Two roller microswitches sense the ends of a lifting column's travel. Design what holds them. Origin: the column's axis on the top of the mounting plate; x points away from the column, y back, z up.

- The column is 50 mm across.
- Each switch body is 16 x 28 x 10 mm, centred on y = 0, with two 3.2 mm fixing holes, 10.3 mm apart across and 22.2 along, on a diagonal.
- A roller's centre lies 28.5 mm from its body's middle along the length. It touches the column 14 mm from the body's centre line.
- Roller centres: z = -10.5, lever pointing down, and z = 182.5, lever pointing up.
- The plate has M4 threads at x = 42 and 57, y = 21.
- The plate is open under the lower lever, out to x = 37 and 6 mm to either side of y = 0. An M6 screw head, 10 mm across, stands on it at x = 24, y = 24.
- Both switches need about 1 mm of setting toward or away from the column.
- Rollers push with about 5 N.
- Housing wall at x = 100, roof at z = 186.
- Annual quantity: 200.

Both switches go on one upright, so their spacing is cut in and one adjustment sets the pair. It is an L of 2 mm galvanised sheet, laser cut and bent once, 35 mm wide and 171 high.

The upright's face lies at y = 5, directly behind the switch bodies. Its 35 mm width points along the rollers' push. At 5 N the top roller moves under 0.01 mm by bending; turned the other way, the thin sheet would spring.

The rollers put the bodies' middles at z = 18 and 154, and four 3.4 mm holes follow their diagonals. The lowest hole's edge is only 1.2 mm above the bend, which would pull it oval, so that hole is drilled after bending. The foot runs 26 mm back and has two slots for M4 with 2 mm of travel along x, which gives 1 mm of setting each way. Toward the column, that brings the foot's edge from x = 30 right up to the M6 head, and no further. Galvanised sheet needs no coat inside the housing.

The model, in CadQuery:

```python
"""Limit bracket. Origin on the mounting plate, in the upright's front face: x = 39, y = 5 from the column's axis."""

import cadquery as cq

CLEAR = {3: 3.4, 4: 4.5, 5: 5.5, 6: 6.6}  # clearance holes
GAUGE = 2
BEND_R = 2


def about(centres, offsets):
    return [(x + u, y + v) for x, y in centres for u, v in offsets]


DECK = 50
COLUMN_X = 200
COLUMN_Y = 222
COLUMN_D = 50
BED_T = 12
BED_TOP = DECK + BED_T
SWITCH_HOLES = [(5.15, -11.1), (-5.15, 11.1)]
ROLLER_X = -11.5
SWITCH_T = 10
SWITCH_REACH = 2.5 - ROLLER_X
LIMIT_X, LIMIT_Y, LIMIT_LOW, LIMIT_HIGH = COLUMN_X + COLUMN_D / 2 + SWITCH_REACH, COLUMN_Y + SWITCH_T / 2, 80, 216
LIMIT_HOLES = [(LIMIT_X + u, z + s * v) for z, s in ((LIMIT_LOW, -1), (LIMIT_HIGH, 1)) for u, v in SWITCH_HOLES]  # x, z
LIMIT_SCREWS, SWITCH_SET = [(LIMIT_X + u, LIMIT_Y + 16) for u in (3, 18)], 2  # slots that set both switches toward the column

top = LIMIT_HIGH + 17 - BED_TOP

bracket = (
    cq.Workplane("YZ", origin=(-9, 0, 0))
    .polyline([(0, 0), (26, 0), (26, GAUGE), (GAUGE, GAUGE), (GAUGE, top), (0, top)])
    .close()
    .extrude(35)
    .edges(cq.selectors.NearestToPointSelector((8.5, GAUGE, GAUGE)))
    .fillet(BEND_R)
    .edges("<Y and <Z")
    .fillet(BEND_R + GAUGE)
)
bracket = (
    bracket.copyWorkplane(cq.Workplane("XZ"))
    .pushPoints(about(LIMIT_HOLES, [(-LIMIT_X, -BED_TOP)]))
    .circle(CLEAR[3] / 2)
    .cutBlind(-GAUGE)
)
bracket = (
    bracket.copyWorkplane(cq.Workplane("XY"))
    .pushPoints(about(LIMIT_SCREWS, [(-LIMIT_X, -LIMIT_Y)]))
    .slot2D(SWITCH_SET + CLEAR[4], CLEAR[4])
    .cutBlind(GAUGE)
)

result = bracket
```
